Air leaves a robot vacuum's filter through a plastic duct and enters the suction blower below it, and the joint between them must not leak at 1,300 Pa. Both parts have a 24 mm round opening on the same upright axis; the blower's flat top is 54 mm across, except that its outlet rises from it 20.2 mm from the axis on one side, and the duct's flat underside, which ends 14.2 mm from the axis on that same side, is held 1.4 mm above it by two feet of the duct. The air is filtered and dry, the two parts are screwed together once, and 50,000 seals a year are needed.

Two feet fix the gap here, so the seal has to fill it without lifting the duct off them, which rules out anything hard. Soft foam does that. It must be closed-cell, as air seeps through open cells. A flat ring can be die-cut from sheet with adhesive already on it, so no mould is needed.

The sheet is 2 mm thick. In the 1.4 mm gap it is squeezed by 0.6 mm, or 30%, which takes up moulding errors in both faces and still leaves it springy.

The bore is 24 mm, equal to the openings, so no edge stands in the air stream. The outside is 31 mm, which gives a band 3.5 mm wide: enough to stick down and handle, and well inside the blower's flat top. On the side where the duct ends early, 2.2 mm of the band still seals. The ring goes on the blower before the duct is lowered.

CAD program (CadQuery, mm):

```python
"""Fan gasket."""

import cadquery as cq

FAN_EYE = 24

outer = FAN_EYE + 7
bore = FAN_EYE
high = 2

result = cq.Workplane("XY").circle(outer / 2).circle(bore / 2).extrude(high)
```
